This end bell carries a servo motor's front bearing and bolts the motor to its machine. Measure from the joint with the motor body (z = 0), positive toward the machine.

- Bearing: 22 mm outside, 7 mm wide, from z = 0.5 to 7.5, held endwise both ways. It goes in from the body side.
- Body: 35.5 mm bore; four M2 threads on a 20 mm radius, at 57° and every 90° on; a 2 mm pin at 33°, standing out 2.5 mm.
- Winding: its resin end fills the bore up to z = -2.2, then continues as a ring, 26 to 33.1 mm in diameter, to z = -0.3.
- Machine: NEMA 16 face at z = 9, pilot 20 mm by 2 mm, M3 screws on a 33 mm square. Nothing else may stand proud.
- A circlip, 13.8 mm over its lugs, goes on the shaft from outside.
- Loads: 55 N radial, 69 N outward, 1.0 N m.
- Make 1,200 a year, within 45 mm square.

The rotor's centring depends on bearing seat and spigot sharing one axis. Both open toward the body, so I turn them in one holding from 6061-T6 square bar. Pilot, recess and holes follow.

The plate is 40 mm square. The seat is 22.02 mm, with room for retaining compound, and ends at a shoulder that takes the outward load. It is 3.5 mm thick under the pilot and 1.5 mm at the seat's wall. A retaining ring in a 23 mm groove holds the other side. That groove lies at the joint plane, so a 25.4 mm hub, 2 mm long, reaches into the winding's 26 mm bore to put metal behind it.

The spigot is 35.48 mm outside and 33.4 mm inside, and so passes round the resin ring.

A 16 mm hole through the pilot admits the circlip and still leaves a 3 mm wide shoulder for the bearing. The M2 heads sit in counterbores 2.8 mm deep, below the mounting face even with a lock washer, 4 mm by 0.35 mm. A plain M2 washer, 5 mm across, does not go into the 4.2 mm counterbore.

The model, in OpenSCAD:

```openscad
// Front bell.

$fn = 192;

FRAME = 40;
BELL_THICK = 9;
BELL_CORNER = 1;
BELL_EDGE = 0.4;
LEAD_IN = 0.3;
BOLT_SQUARE = 33;
MOUNT_HOLE = 3.2;
PILOT_D = 20;  // NEMA 16 pilot
PILOT_HIGH = 2;
PILOT_BORE = 16;  // lets the circlip and its pliers in
FRONT_BORE = 35.5;
SPIGOT_LONG = 2;
SPIGOT_BORE = 33.4;
SPIGOT_PLAY = 0.02;
TIE_RADIUS = 20;  // the body's M2 threads and pin
TIE_ANGLE = 57;
DOWEL_ANGLE = 33;
TIE_HOLE = 2.4;
TIE_COUNTERBORE = 4.2;
TIE_GRIP = 6.2;
DOWEL_HOLE = 2.1;
DOWEL_HOLE_DEEP = 3.5;
FRONT_SEAT_PLAY = 0.02;
FRONT_BEARING_D = 22;
FRONT_BEARING_WIDE = 7;
FRONT_BEARING_AT = 0.5;
FRONT_HUB_D = 25.4;
RING_GROOVE_D = 23;
RING_GROOVE_WIDE = 1.1;
FRONT_SEAT_D = FRONT_BEARING_D + FRONT_SEAT_PLAY;

top = BELL_THICK + PILOT_HIGH;
eps = 0.01;

module outline() {
    offset(r = BELL_CORNER)
        square(FRAME - 2 * BELL_CORNER, center = true);
}

module plate() {
    hull() {
        linear_extrude(BELL_THICK - BELL_EDGE)
            outline();
        linear_extrude(BELL_THICK)
            offset(delta = -BELL_EDGE)
                outline();
    }
}

module spigot(body_bore) {
    outside = (body_bore - SPIGOT_PLAY) / 2;
    rotate_extrude()
        polygon([
            [SPIGOT_BORE / 2, -SPIGOT_LONG],
            [outside - LEAD_IN, -SPIGOT_LONG],
            [outside, -SPIGOT_LONG + LEAD_IN],
            [outside, eps],
            [SPIGOT_BORE / 2, eps]
        ]);
}

// Square plate on z = 0 with its spigot below.
module bell_blank(body_bore) {
    difference() {
        union() {
            plate();
            spigot(body_bore);
        }
        rotate(DOWEL_ANGLE)
            translate([TIE_RADIUS, 0, -eps])
                cylinder(d = DOWEL_HOLE, h = DOWEL_HOLE_DEEP + eps);
    }
}

module pilot() {
    translate([0, 0, BELL_THICK - eps])
        cylinder(d = PILOT_D, h = PILOT_HIGH - LEAD_IN + eps);
    translate([0, 0, top - LEAD_IN])
        cylinder(d1 = PILOT_D, d2 = PILOT_D - 2 * LEAD_IN, h = LEAD_IN);
}

// Pilot bore, bearing seat and ring groove, with their lead-ins.
module bore() {
    seat = FRONT_SEAT_D / 2;
    groove = RING_GROOVE_D / 2;
    pilot_bore = PILOT_BORE / 2;
    seat_end = FRONT_BEARING_AT + FRONT_BEARING_WIDE;
    rotate_extrude()
        polygon([
            [0, -SPIGOT_LONG - eps],
            [seat + LEAD_IN + eps, -SPIGOT_LONG - eps],
            [seat, -SPIGOT_LONG + LEAD_IN],
            [seat, FRONT_BEARING_AT - RING_GROOVE_WIDE],
            [groove, FRONT_BEARING_AT - RING_GROOVE_WIDE],
            [groove, FRONT_BEARING_AT],
            [seat, FRONT_BEARING_AT],
            [seat, seat_end],
            [pilot_bore, seat_end],
            [pilot_bore, top - LEAD_IN],
            [pilot_bore + LEAD_IN + eps, top + eps],
            [0, top + eps]
        ]);
}

module mount_hole() {
    translate([0, 0, -eps]) {
        cylinder(d = MOUNT_HOLE, h = BELL_THICK + 2 * eps);
        cylinder(d1 = MOUNT_HOLE + 2 * (LEAD_IN + eps), d2 = MOUNT_HOLE, h = LEAD_IN + eps);
    }
}

module tie_hole() {
    translate([0, 0, -eps])
        cylinder(d = TIE_HOLE, h = BELL_THICK + 2 * eps);
    translate([0, 0, TIE_GRIP])
        cylinder(d = TIE_COUNTERBORE, h = BELL_THICK - TIE_GRIP + eps);
}

difference() {
    union() {
        bell_blank(FRONT_BORE);
        translate([0, 0, -SPIGOT_LONG])
            cylinder(d = FRONT_HUB_D, h = SPIGOT_LONG + eps);
        pilot();
    }
    bore();
    for (x = [-1, 1], y = [-1, 1])
        translate([x * BOLT_SQUARE / 2, y * BOLT_SQUARE / 2, 0])
            mount_hole();
    for (i = [0 : 3])
        rotate(TIE_ANGLE + 90 * i)
            translate([TIE_RADIUS, 0, 0])
                tie_hole();
}
```
